Background: a stacker's fork is a hollow box that settles over a fixed leg with rollers. This part is the surface on which the pallet lies. Distances are ahead of the fork face.

- The pallet surface is 90 mm above the floor. Two side plates, 19.05 thick and 185 over their outsides, start at height 35 and end at height 82. From 675 on, their lower edge rises to 54 at the nose. The fork is open below.
- From 40 back to the face, the sides curve upward into shanks. The part must reach in between them, under a 31.75 mm carriage plate whose front is the fork face, and be joined to it front and rear.
- A round nose of 92.5 mm radius is centred at 1,127.5.
- Under the fork, at 647, sits a rocking pair of rollers, 70 wide and 96 apart. They rise to height 83.6.
- A sensor hangs below on M4 screws at ±20, at 1,021.5 and 1,121.5. Nothing may catch the pallet.
- Load: 800 kg at 600.
- 600 a year.

The sides leave 8 mm up to the pallet surface, so this is a flat plate of 7.94 mm, laser-cut.

Its long edges lie 5 mm inside the sides' outer faces, all the way round the nose. The weld sits on that step and does not widen the fork.

At the heel it narrows to a tongue 146.4 mm wide, with 0.25 mm of play to each shank. The tongue stops 8 mm short of the carriage plate's rear face, which leaves room for the rear weld.

The plate works as the fork's upper flange. Near the heel, with 4.36 kN m on the box, it sees about 103 MPa in tension. S355 carries that with room for shocks.

The rollers rise higher than the plate's underside, so a window 92 x 136 mm with rounded corners lets them through. The four M4 holes are countersunk, and pallets slide over them.

The model, in CadQuery:

```python
"""Fork top. y runs toward the tip, with the fork face at y = 655; z = 0 is the pallet surface."""

import cadquery as cq

T8 = 7.94
T19 = 19.05
CLEAR = {3: 3.4, 4: 4.5, 5: 5.5, 6: 6.6, 8: 9, 10: 11, 12: 13.5, 16: 17.5}  # clearance holes, ISO 273 medium
SIDES = (1, -1)
BOGIE_Y = 1302
FACE_Y, CARRIAGE_T = 655, 31.75
CARRIAGE_Y = FACE_Y - CARRIAGE_T
FORK_L = 1220
FORK_W = 185
NOSE_AT = FACE_Y + FORK_L - FORK_W / 2
FORK_STEP = 5  # the top plate lies in by a weld's leg
WINDOW = (92, 136, 10)
TIP_SCREWS = [(s * 20, NOSE_AT - y) for s in SIDES for y in (6, 106)]
HEEL_R = 40
SLOT_PLAY = 0.25
WELD = 8


half, tongue, heel = FORK_W / 2 - FORK_STEP, FORK_W / 2 - T19 - SLOT_PLAY, FACE_Y + HEEL_R + 4

window = (
    cq.Workplane("XY")
    .center(0, BOGIE_Y)
    .rect(WINDOW[0], WINDOW[1])
    .extrude(-T8)
    .edges("|Z")
    .fillet(WINDOW[2])
)

top = (
    cq.Workplane("XY")
    .moveTo(tongue, CARRIAGE_Y + WELD)
    .lineTo(tongue, heel)
    .lineTo(half, heel + 8)
    .lineTo(half, NOSE_AT)
    .threePointArc((0, NOSE_AT + half), (-half, NOSE_AT))
    .lineTo(-half, heel + 8)
    .lineTo(-tongue, heel)
    .lineTo(-tongue, CARRIAGE_Y + WELD)
    .close()
    .extrude(-T8)
    .edges("|Z")
    .filter(lambda e: abs(e.Center().y - heel) < 0.1)
    .fillet(4)
    .cut(window)
)

top = (
    top.copyWorkplane(cq.Workplane("XY"))
    .pushPoints(TIP_SCREWS)
    .cskHole(CLEAR[4], 2 * 4.6, 90)
)

result = top
```
